Please design the piece that ties a ball nut to the carriage above it. Datum: the screw's axis and the face where the nut's flange seats.

The nut has a 40 g6 body and a flange 62 across with flats 48 apart, held by six M6 on a 51 circle, at 0, 45, 135, 180, 225 and 315 degrees from level, reaching 15 in. Grease enters its flange 25 beside and 10 below the axis, from an M6 fitting on the far side. The carriage's underside is 9.5 above the axis. Its M6 screws come down 11.5 at 10.5 and 40.5 from the seat, 37 to each side, and slots 10 deep take 6 mm pins at 25.5, ±37. Over the nut is a pocket 63 wide and 15.5 high, where a 12 mm boss hangs to 20.5 above the axis, 6.5 from the seat. Guide blocks stand 87 apart; the beam lies 25.5 below the axis. Thrust is 3,500 N both ways, 200 a year.

The nut must sit square and at the right height, so its seat, the H7 bore and the two ears that meet the carriage are milled in one set-up. The material is 6061-T6 bar.

Seen along the screw, it is a crown 46 wide between two ears. It is 85 wide, 1 clear of each guide block, and 48 high, 1.5 clear of the beam and 1 below the pocket's roof. A notch 14 wide and 6 deep in the crown clears the boss by at least 1. A length of 47 takes both rows of carriage screws.

Each ear has a hole for a 6 mm dowel, reamed to 5.97 so that the pin is pressed in 12 deep. Each pin's 1,750 N, 4 above the ear, gives 1,750 / 72 × (1 + 6 × 10 / 12) = 146 MPa at the hole's mouth. A drilling runs from the M6 fitting through to the flange's inlet, where a shallow recess holds an O-ring.

CAD program (build123d, mm):

```python
"""Nut bracket. The nut's flange seats on z = 0, y is the height over the screw."""

import math
from build123d import *

AXIS_Z = 115.5  # height of the screw
PITCH = {4: 0.7, 5: 0.8, 6: 1, 8: 1.25}
TAP_DRILL = {4: 3.3, 5: 4.2, 6: 5, 8: 6.8}
CHIP_ROOM = 2.5  # pitches drilled beyond a blind thread
DRILL_POINT = 140
LEAD_IN = 0.5
DOWEL_PRESS_D, DOWEL_IN = 5.97, 12  # pressed so far into an undersize reamed hole
DOWEL_DRILL, DOWEL_ROOM = 5.8, 1  # drilled so much deeper than reamed
CAR_T = 25
CAR_TOP = 150
CAR_Z = CAR_TOP - CAR_T
CENTRE_TAPS = [(s * 140, 0) for s in (-1, 1)]  # threads in the carriage, from its middle; the boss hangs round the first, where a tooling screw enters 14 at most, as the ball nut lies just below
NUT_D = 40
NUT_FLATS = 48
NUT_PCD = 51
NUT_SEAT = -146.5  # from the carriage's middle: the flange lies between the carriage's end and the boss
NUT_SCREWS = [(NUT_PCD / 2 * math.cos(math.radians(a)), NUT_PCD / 2 * math.sin(math.radians(a))) for a in (0, 45, 135, 180, 225, 315)]
BRACKET_AT, BRACKET_SCREW_X, BRACKET_SCREW_Y = -121, 15, 37  # from the carriage's middle
BRACKET_L, BRACKET_W, BRACKET_H, BRACKET_BEVEL = 47, 85, NUT_FLATS, 12
CROWN_W, CROWN_R = 46, 8.5  # the ears beside it are milled with the bore, in one set-up
BOSS_NOTCH, BOSS_NOTCH_DEPTH = 14, 6  # in the crown, round the carriage's boss
BRACKET_SEAT = CAR_Z - AXIS_Z
BRACKET_TAP = 17
BRACKET_SCREWS = [(s * BRACKET_SCREW_X, t * BRACKET_SCREW_Y) for s in (-1, 1) for t in (-1, 1)]
BRACKET_DOWELS = [(0, t * BRACKET_SCREW_Y) for t in (-1, 1)]  # in cross slots: they carry the thrust, and let the screw set the bracket sideways
EARS_AT, BOSS_AT = BRACKET_AT - NUT_SEAT, CENTRE_TAPS[0][0] - NUT_SEAT  # from the face where the nut's flange seats
GREASE_Y, GREASE_DROP = 25, 10  # the way through bracket and flange, beside and under the screw's axis
GREASE_BORE, GREASE_TAP, GREASE_STEP = 3, 7, 24  # the tap drill runs on to the step
RING_D = 6
RING_SEAT = 0.8
UP = (Align.CENTER, Align.CENTER, Align.MIN)
DOWN = (Align.CENTER, Align.CENTER, Align.MAX)


def point_length(d, angle=DRILL_POINT):
    return d / 2 / math.tan(math.radians(angle / 2))


def pilot_depth(size, depth):
    return depth + CHIP_ROOM * PITCH[size]


def drilled_hole(d, depth, angle=DRILL_POINT):
    Cylinder(d / 2, depth, align=DOWN, mode=Mode.SUBTRACT)
    with Locations((0, 0, -depth)):
        Cone(0, d / 2, point_length(d, angle), align=DOWN, mode=Mode.SUBTRACT)


def tapped_hole(size, depth, angle=DRILL_POINT):
    Cylinder(size / 2, depth, align=DOWN, mode=Mode.SUBTRACT)
    drilled_hole(TAP_DRILL[size], pilot_depth(size, depth), angle)


def lead_in(d):
    Cone(d / 2 - LEAD_IN, d / 2 + LEAD_IN, 2 * LEAD_IN, align=DOWN, mode=Mode.SUBTRACT)


def bored_hole(d, depth):
    Cylinder(d / 2, depth, align=DOWN, mode=Mode.SUBTRACT)
    lead_in(d)


def dowel_hole(d, depth):
    bored_hole(d, depth)
    drilled_hole(DOWEL_DRILL, depth + DOWEL_ROOM)


def bracket_outline():
    """Seen along the screw: a crown between two ears."""
    with BuildSketch(mode=Mode.PRIVATE) as outline:
        with Locations((0, -BRACKET_H / 2)):
            Rectangle(BRACKET_W, BRACKET_H / 2 + BRACKET_SEAT, align=(Align.CENTER, Align.MIN))
        Rectangle(CROWN_W, BRACKET_H)
        fillet(outline.vertices().filter_by(lambda v: abs(v.Y - BRACKET_SEAT) < 0.01 and abs(v.X) < BRACKET_SCREW_Y), CROWN_R)
        chamfer(outline.vertices().group_by(Axis.Y)[0], BRACKET_BEVEL)
    return outline.sketch


ears = Plane((0, BRACKET_SEAT, EARS_AT), x_dir=(0, 0, 1), z_dir=(0, 1, 0))
crown = Plane((0, BRACKET_H / 2, 0), x_dir=(0, 0, 1), z_dir=(0, 1, 0))
seat = Plane((0, 0, 0), x_dir=(1, 0, 0), z_dir=(0, 0, -1))
with BuildPart() as bracket:
    extrude(bracket_outline(), amount=BRACKET_L)
    with Locations(seat):
        bored_hole(NUT_D, BRACKET_L)
        with Locations(*NUT_SCREWS):
            tapped_hole(6, BRACKET_TAP)
    with BuildSketch(crown):
        SlotCenterToCenter(2 * BOSS_AT, BOSS_NOTCH)
    extrude(amount=-BOSS_NOTCH_DEPTH, mode=Mode.SUBTRACT)
    with Locations(ears):
        with Locations(*BRACKET_SCREWS):
            tapped_hole(6, BRACKET_TAP)
        with Locations(*BRACKET_DOWELS):
            dowel_hole(DOWEL_PRESS_D, DOWEL_IN)
    with Locations((GREASE_Y, -GREASE_DROP, BRACKET_L)):
        tapped_hole(6, GREASE_TAP)
        drilled_hole(TAP_DRILL[6], GREASE_STEP)
        Hole(GREASE_BORE / 2)
    with Locations((GREASE_Y, -GREASE_DROP)):
        Cylinder(RING_D / 2, RING_SEAT, align=UP, mode=Mode.SUBTRACT)

result = bracket.part
```
